- Chassis of a gloved left hand. Wrist face x = 0, y toward the little finger, z toward the back.
- Skin (x: half width, z): 0.6: 28, ±28; 30: 36, -31/27; 50: 41, ±27; 70: 42, -18/27; 97: 41, -3/26.
- Wrist flange: 36 across, to x = 8.6; three radial M3 at x = 5.
- Finger drive: 21 sleeve, x = 27 to 53, at y = 12.5, z = -2; fixed. Thumb drive: the same, but 0.3 nearer the wrist, at y = -14, z = -11; swings 90°. Each has a lug of radius 14.5: the finger drive's at x = 31 to 37, toward the palm; the thumb drive's at x = 30.7 to 36.7, toward the back, from where it swings to the little finger's side.
- Clamp over both: M3 at x = 33.5, y = 27 and -28.3.
- Thumb ball: radius 27 round x = 61.7 on the thumb drive's axis. The thumb, 26 wide at its root, swings with it, from under the palm to beside the index finger.
- Metal knuckle block: x = 79 to 83.5, ears back to 74; M3 each side at x = 77, z = 7.3. It locates the finger drive.
- Back cover from z = 12.
- Load: 216 N along the hand or across it, at x = 95.
- 20 a year.

A hand-shaped shell with two cradles, a swinging slot and a ball-shaped opening suits sintering: at 20 a year PA12 needs no mould, and the undercuts cost nothing.

The shell is open at z = 12, so both drives drop in from the back. They lie in a saddle from x = 27 to 40, cut to half their sleeves; the clamp closes the other half. Its screws go into brass inserts, as the one beside the thumb drive is set for friction and may be reset.

The skin is 2 thick, but the sides carry the load from knuckle block to wrist. At their widest they are about 8 thick at x = 50. I estimate 45 MPa at worst, close to the 48 that PA12 bears, so this needs a proof test.

The thumb drive's lug runs in a slot with 0.15 of play on either side, and the slot's end stops the swing at 90°. The finger drive's lug gets 0.4, so that only the knuckle block places it. The ball has 0.4 of clearance.

The part in build123d (millimetres):

```python
"""Left palm. The right one is built first, with Y toward its thumb, and mirrored at the end.

The carrier is the metal knuckle block, and the thenar is the thumb ball.
"""

import math
from bisect import bisect
from functools import cache
from itertools import accumulate
from typing import NamedTuple
from build123d import *

class Turned(NamedTuple):
    """A round piece along Z. Each step and groove is (diameter, from, to), a cone has two diameters; edge is the chamfer on all its corners."""
    outside: tuple
    inside: tuple = ()
    grooves: tuple = ()
    edge: float = 0.4


def radial(angles, r, z=0):
    """Places on a cylinder about Z, each with its own Z pointing outward."""
    return [Rot(0, 0, a) * Pos(r, 0, z) * Rot(0, 90, 0) for a in angles]


def facing(x, y, z):
    """Two places whose Z point out along +Y and -Y."""
    return [Pos(x, s * y, z) * Rot(-90 * s, 0, 0) for s in (1, -1)]


RIGHT = 1
OVER = Rot(180, 0, 0)
ALONG_X = Rot(0, 90, 0)
CLEAR = {2: 2.4, 2.5: 2.9, 3: 3.4, 4: 4.5}
SINK = {2: 4.48, 3: 6.72, 4: 8.96}  # heads of ISO 10642
SEAM = 0.3
INSERTS = {3: (4, 6), 4: (5, 6)}  # by thread: outside and length. They are knurled, and melted in
GEAR_ROOM = (-27.5, -17.5)
WRIST_SHAFT = Turned(((12, -28.5, GEAR_ROOM[1]), (17, GEAR_ROOM[1], 0), (19.5, 0, 0.6), (36, 0.6, 8.6)), ((6.5, -28.5, -16), (10, -16, 3), (24, 3, 8.6)), ((9, -27.15, -26),), 0.3)
HAND_SCREWS, HAND_HEADS = dict(angles=(0, 120, 240), z=5), 26
SLEEVE = (21, -35, -9)
CASE_END = 17
LUG, LUG_R = (-31, -25), 14.5
LUG_PLAY, LUG_ROOM = 0.15, 0.4  # at each end of a lug: its slot places the thumb drive, but the carrier places the finger drive
CRANK_Y = 12.5
HAND_ROWS = [(0.6, -28, 28, -28, 28, 2), (12, -30, 30, -28, 28, 2.2), (30, -36, 36, -31, 27, 2.4), (50, -41, 41, -27, 27, 2.7), (70, -42, 42, -18, 27, 3.2),
             (84, -42, 42, -10, 27, 4), (97, -41, 41, -3, 26, 5)]
HAND_WALL, PALM_END, LID_FROM, LID_Z, WRIST_WALL = 2, 83.5, 10.5, 12, 9.8
FINGER_DRIVE = (62, -CRANK_Y, -2)
THUMB_DRIVE = (61.7, 14, -11)
THENAR_R = 27
OPPOSITION = 90
THENAR_MOUTH = 40  # it blunts the palm's edge round the thenar
SADDLE = (27, 40)
CLAMP_SCREWS = ((-27, -2), (28.3, -11))
CARRIER_X = FINGER_DRIVE[0] + CASE_END
CARRIER_HALF = 38.5
CARRIER_EAR = (74, 34)
CARRIER_SCREW = (77, 7.3)
CARRIER_HEADS = 41.6
CARRIER_OUTLINE = [(8 - CARRIER_HALF, -1, 8), (1, -14.5, -5.5), (*THUMB_DRIVE[1:], 7.5), (26, -0.7, -4.2), (CARRIER_HALF - 1, 4.5, 1), (CARRIER_HALF - 4, 17.2, 4), (0, 12.5, 12),
                   (4 - CARRIER_HALF, 17.2, 4)]
PALM_SIDE = [(WRIST_WALL, 23), (30, 33), (50, 33), (70, CARRIER_HALF - 2), (PALM_END, CARRIER_HALF - 2)]  # the inner face of the palm's thick sides
THUMB_ROWS = [(-11.5, -13, 13, -11.5, 11.5, 4), (4, -13, 13, -11.5, 14, 3.6), (22, -12, 12, -8, 21, 2.6), (48, -11, 11, -4, 19, 2.3), (70, -9.5, 9.5, -5, 12, 2.2), (92, -8, 8, -6, 8, 2.1)]
THUMB_FORK = 2 * THUMB_ROWS[0][2] + 1


def slice_at(x, y0, y1, z0, z1, n, mid):
    """The outline across X at x: y0 to y1 wide at height mid, z0 to z1 high. n: 2 an ellipse, 3 full, 6 nearly square, above and below."""
    y, half, edges = (y0 + y1) / 2, (y1 - y0) / 2, []
    for high, power in zip((z1 - mid, z0 - mid), n):
        turns = [k * math.pi / 400 for k in range(401)]
        rise = [abs(math.sin(t)) ** (2 / power) if 0 < k < 400 else 0 for k, t in enumerate(turns)]
        fine = [Vector(x, y + half * math.copysign(abs(math.cos(t)) ** (2 / power), math.cos(t)), mid + high * r) for t, r in zip(turns, rise)]
        run = [0, *accumulate((b - a).length for a, b in zip(fine, fine[1:]))]
        spots = [(bisect(run, s := run[-1] * k / 12) - 1, s) for k in range(1, 12)]
        points = [fine[0], *(fine[i] + (fine[i + 1] - fine[i]) * ((s - run[i]) / (run[i + 1] - run[i])) for i, s in spots), fine[-1]]
        ways = [Vector(0, 0, way * high).normalized() * (run[-1] / 12) for way in (1, -1)]
        edges.append(Edge.make_spline(points, ways, parameters=list(range(13)), scale=False))
    return Wire(edges)


def rounded(s, depth, how):
    """Rows that close the end s over depth: a "dome", a barrel about "y" or "z" (which narrows at its tip, for draft), or "flat" with an edge of that radius."""
    x, y0, y1, z0, z1, n, mid = s
    y, out = (y0 + y1) / 2, []
    for f in (0.12, 0.2, 0.3, 0.4, 0.5, 0.6, 0.7, 0.8, 0.87, 0.93, 0.97, 0.99, 1):
        fy, fz = {"dome": (f, f), "y": (1, f), "z": (f, 1 - (1 - f) ** 4 * 1.3), "flat": (1, 1)}[how]
        edge = abs(depth) * (1 - f) * (how == "flat")
        out.append((x + depth * (1 - math.sqrt(1 - f * f)), y + (y0 - y) * fy + edge, y + (y1 - y) * fy - edge, mid + (z0 - mid) * fz + edge, mid + (z1 - mid) * fz - edge, n, mid))
    return out


def even(rows):
    """Rows at even steps, on curves that pass through the given ones and never overshoot them: a loft through uneven sections bulges."""
    flat = [(*r[:5], *(r[5] if isinstance(r[5], tuple) else (r[5], r[5])), r[6]) for r in rows]
    steps = [math.hypot(b[0] - a[0], max(abs(v - u) for u, v in zip(a[1:5], b[1:5]))) for a, b in zip(flat, flat[1:])]
    rates = [[(v - u) / h for u, v in zip(a, b)] for a, b, h in zip(flat, flat[1:], steps)]
    slopes = [rates[0], *([2 * p * q / (p + q) if p * q > 0 else 0 for p, q in zip(a, b)] for a, b in zip(rates, rates[1:])), rates[-1]]
    out, count = [], 26
    for i in range(count):
        s, k = i * sum(steps) / (count - 1), 0
        while k < len(steps) - 1 and s > steps[k]:
            s, k = s - steps[k], k + 1
        t, h = s / steps[k], steps[k]
        r = [(1 + 2 * t) * (1 - t) ** 2 * a + t * (1 - t) ** 2 * h * p + t * t * (3 - 2 * t) * b + t * t * (t - 1) * h * q for a, b, p, q in zip(flat[k], flat[k + 1], slopes[k], slopes[k + 1])]
        out.append((*r[:5], (r[5], r[6]), r[7]))
    return out


def laid(rows, wall, start, end, past):
    rows = [(*r[:5], r[5] if len(r) > 5 else 2.5, r[6] if len(r) > 6 else (r[3] + r[4]) / 2) for r in rows]
    if wall:
        slope = lambda k, i: (rows[min(k + 1, len(rows) - 1)][i] - rows[max(k - 1, 0)][i]) / (rows[min(k + 1, len(rows) - 1)][0] - rows[max(k - 1, 0)][0])
        rows = [(r[0], *(r[i] + wall * math.hypot(1, slope(k, i)) * (1 if i % 2 else -1) for i in range(1, 5)), *r[5:]) for k, r in enumerate(rows)]
    for way, how in ((1, start), (-1, end)):
        first, rest = (rows[0], rows[1:]) if way > 0 else (rows[-1], rows[-2::-1])
        first = (first[0] + way * (wall if how else -past * bool(wall)), *first[1:])
        rows = ((rounded(first, way * max(how[0] - wall, 1), how[1]) if how else [first]) + rest)[::way]
    return even(rows)


def body(rows, wall=0.0, start=None, end=None, past=1.0, at=Plane.XY):
    """A smooth solid along X through rows (x, y0, y1, z0, z1, n, mid). start, end: (depth, kind) closes that end. With wall: the room inside."""
    return Solid.make_loft([at * slice_at(*r) for r in laid(rows, wall, start, end, past)])


CUT, KEEP = Mode.SUBTRACT, Mode.INTERSECT


def flat(points, plane=Plane.XY):
    return plane * Face(Wire.make_polygon(points))


def belt(circles, plane=Plane.XY):
    """The face inside a belt that runs anticlockwise round circles (x, y, r); a negative r lies outside the belt, and 0 is a corner."""
    spans = []
    for (x0, y0, r0), (x1, y1, r1) in zip(circles, [*circles[1:], circles[0]]):
        a = math.atan2(y1 - y0, x1 - x0) - math.acos((r0 - r1) / math.hypot(x1 - x0, y1 - y0))
        spans.append([Vector(x + r * math.cos(a), y + r * math.sin(a)) for x, y, r in ((x0, y0, r0), (x1, y1, r1))])
    edges = []
    for (a, b), (c, _) in zip(spans, [*spans[1:], spans[0]]):
        edges += [Edge.make_line(a, b)] + ([Edge.make_tangent_arc(b, b - a, c)] if (c - b).length > 1e-6 else [])
    return plane * Face(Wire(edges))


def rod(d, z0, z1, mode=Mode.ADD):
    with Locations((0, 0, (z0 + z1) / 2)):
        Cylinder(d / 2, abs(z1 - z0), mode=mode)


def block(xs, ys, zs, mode=Mode.ADD):
    with Locations(tuple(sum(span) / 2 for span in (xs, ys, zs))):
        Box(*(abs(b - a) for a, b in (xs, ys, zs)), mode=mode)


def both(size):
    return -size / 2, size / 2


def countersink(d, sink, depth, above):
    """A hole with the seat of a countersunk head, and the head's way so far above it."""
    profile = flat([(0, -depth), (d / 2, -depth), (d / 2, (d - sink) / 2), (sink / 2, 0), (sink / 2, above), (0, above)], Plane.XZ)
    add(Solid.revolve(profile, 360, Axis.Z), mode=CUT)


def sunk_seat(d, depth):
    """In a printed wall: the way of a countersunk screw whose head lies at the place."""
    countersink(CLEAR[d], SINK[d], depth, 6)


def drive_place(which, side):
    x, y, z = which
    return Pos(x, side * y, z) * (OVER if which is THUMB_DRIVE else Location())


@cache
def hand_body(wall=0.0):
    return body(HAND_ROWS, wall)


def hand_room():
    add(hand_body(HAND_WALL))
    block((WRIST_WALL, CARRIER_X), both(100), both(80), KEEP)


def saddle_split(lift, past):
    """Across the hand: all that lies above the two motors' axes."""
    (_, y0, z0), (_, _, z1) = FINGER_DRIVE, THUMB_DRIVE
    step = y0 + SLEEVE[0] / 2 + past
    return flat([(-50, z0 + lift), (step, z0 + lift), (step, z1 + lift), (50, z1 + lift), (50, 40), (-50, 40)], Plane.YZ.offset(SADDLE[0] - 1))


def sleeve_seats():
    with Locations(*(drive_place(which, RIGHT) * ALONG_X for which in (FINGER_DRIVE, THUMB_DRIVE))):
        rod(SLEEVE[0], SLEEVE[1] - 5, SLEEVE[2], CUT)


def lug_outline(x, play=0):
    """Across a gear case at x: its sleeve, and the lug, toward the drive's own -Z. play: so much larger is the lug's way."""
    roots, corners = ([(s * y, -z, r + play) for s in (-1, 1)] for y, z, r in ((5.3, 11.7, -2.2), (2, LUG_R - 1, 1)))
    return belt([(0, 0, SLEEVE[0] / 2 - 2 * play), roots[0], *corners, roots[1]], Plane.YZ.offset(x))


def lug_way(which, swing):
    """The finger drive's lug lies in a pocket. The thumb drive's swings in a slot, whose ends stop it."""
    gap = LUG_PLAY if swing else LUG_ROOM
    at, x0, x1, reach = drive_place(which, RIGHT), LUG[0] - gap, LUG[1] + gap, LUG_R + 0.6
    if swing:
        add(at * Solid.revolve(flat([(x0, -1), (x1, -1), (x1, -reach), (x0, -reach)], Plane.XZ), swing, Axis.X), mode=CUT)
    for angle in {0, swing}:
        add(at * Rot(angle, 0, 0) * Solid.extrude(lug_outline(x0, 0.1), (x1 - x0, 0, 0)), mode=CUT)


def clamp_places(side, lift=0):
    return [Pos(sum(SADDLE) / 2, side * y, z + lift) for y, z in CLAMP_SCREWS]


def carrier_outline(x, play=0):
    return belt([(y, z, r + play) for y, z, r in CARRIER_OUTLINE], Plane.YZ.offset(x))


@cache
def make_right_palm():
    with BuildPart() as saddle:
        block(SADDLE, both(100), (-40, 10))
        extrude(saddle_split(0, -2), 20, dir=(1, 0, 0), mode=CUT)
        sleeve_seats()
    with BuildPart() as room:
        hand_room()
        add(saddle.part, mode=CUT)
        # thick sides lead from the carrier's ears past the saddle to the wrist wall
        for s in (1, -1):
            extrude(flat([(x, s * y) for x, y in (*PALM_SIDE, (PALM_END, 50), (WRIST_WALL, 50))]), 40, both=True, mode=CUT)
    with BuildPart() as thenar:
        with Locations(THUMB_DRIVE):
            Sphere(THENAR_R + 0.4, rotation=(0, 90, 0))
        block((SADDLE[1] + 0.5, PALM_END), (0, 50), (-50, LID_Z - 2), KEEP)
        with Locations(THUMB_DRIVE):
            block((-14.5, 30), (0, 40), (-30, THUMB_FORK / 2))  # the thumb swings out beside the index finger
    with BuildPart() as part:
        add(hand_body())
        add(room.part, mode=CUT)
        block((LID_FROM, 110), both(100), (LID_Z, 40), CUT)
        block((PALM_END, 110), both(100), both(80), CUT)
        add(thenar.part, mode=CUT)
        with Locations(Pos(THUMB_DRIVE) * Rot(-90 - OPPOSITION / 2, 0, 0)):
            rod(THENAR_MOUTH, 0, 40, CUT)
        # the carrier's seat
        block((CARRIER_X - SEAM, 110), both(100), (-40, -2), CUT)
        extrude(carrier_outline(CARRIER_EAR[0]), 20, dir=(1, 0, 0), mode=CUT)
        with Locations(*facing(CARRIER_SCREW[0], CARRIER_HEADS, CARRIER_SCREW[1])):
            sunk_seat(3, 4)
        # the wrist shaft's socket
        with Locations(ALONG_X):
            rod(WRIST_SHAFT.outside[-1][0] + 0.2, 0, WRIST_SHAFT.outside[-1][2], CUT)
            rod(30, 0, WRIST_WALL + 0.1, CUT)
            with Locations(*radial(**HAND_SCREWS, r=HAND_HEADS)):
                sunk_seat(3, 9)
        with Locations(*clamp_places(RIGHT)):
            rod(INSERTS[3][0], -INSERTS[3][1] - 2, 0, CUT)
        lug_way(FINGER_DRIVE, 0)
        lug_way(THUMB_DRIVE, OPPOSITION)
    return part.part


piece = make_right_palm()

with BuildPart() as part:
    add(piece)
    mirror(about=Plane.XZ, mode=Mode.REPLACE)

result = part.part
```
